Please design the cover for the moving head of a bench pipetting machine. It keeps hands and splashes off the piston drive at the front and both sides.

The head hangs between two flat arms, 168 mm apart over their outer faces. Take x and y from the head's centre and heights from the arms' lower edge. The arms start at y -44, with square front edges, and are 83 mm high. Each has M3 threads at y -34 and 54, 43 mm up. The drive also reaches forward to y -44 and works below a fixed plate whose underside is at 131 mm.

The head travels 86.5 mm down and 3 mm up. At the bottom, the hood's front edge is 97.5 mm up, and no gap may show beneath it. Stay within x ±95, y -52 to the column at 70, and heights -5 to 140. It is wiped with 70% ethanol. We build 300 a year.

Three sides need covering, so the skirt is a U of 1.5 mm aluminium 5052-H32, laser cut, bent twice and powder coated. Its open back lets it slide over the arms from the front.

The inside width is 168 mm, so the sides lie against the arms, where four 3.4 mm holes take M3 screws. The bends have a 3 mm inside radius that ends at y -44, level with the arms' front edges; the square edges therefore don't foul the bends. The front wall stands 3 mm ahead of arms and drive. The sides end at y 66, 4 mm short of the column.

The skirt is 135 mm high, from 2 mm below the arms to 133 mm above their lower edge. That covers the drive up to its fixed plate. With the head at the bottom, the top edge is still 35.5 mm above the hood's front edge, so no gap opens.

The lift has to carry it: 400 x 135 x 1.5 mm is 81 cm³, or about 0.22 kg.

CAD program (CadQuery, mm):

```python
"""Head skirt.

x and y are from the head's centre; z = 0 is the skirt's lower edge, 2 mm below the arms' lower edge.
SKIRT_Z and the heights in SKIRT_BOLTS are from the bench, with the head at its rest height.
"""

import cadquery as cq

CLEARANCE = {2.5: 2.7, 3: 3.4, 4: 4.5, 5: 5.5, 6: 6.6}
WIDTH = 200
BLOCK_L = 148
ARM_T = 10
ARM_X = BLOCK_L / 2 + ARM_T
SKIRT_BOLTS = [(-34, 290), (54, 290)]
SKIRT_T, SKIRT_R, SKIRT_Y, SKIRT_Z, SKIRT_H = 1.5, 3, (-48.5, 66), 245, 135


def rounded_block(half_width, front, radius):
    return (
        cq.Workplane("XY", origin=(0, front, 0))
        .box(2 * half_width, SKIRT_Y[1] - front, SKIRT_H, centered=(True, False, False))
        .edges("|Z and <Y")
        .fillet(radius)
    )


bolt_holes = (
    cq.Workplane("YZ", origin=(-WIDTH / 2, 0, 0))
    .pushPoints([(y, z - SKIRT_Z) for y, z in SKIRT_BOLTS])
    .circle(CLEARANCE[3] / 2)
    .extrude(WIDTH)
)

skirt = (
    rounded_block(ARM_X + SKIRT_T, SKIRT_Y[0], SKIRT_R + SKIRT_T)
    .cut(rounded_block(ARM_X, SKIRT_Y[0] + SKIRT_T, SKIRT_R))
    .cut(bolt_holes)
)

result = skirt
```
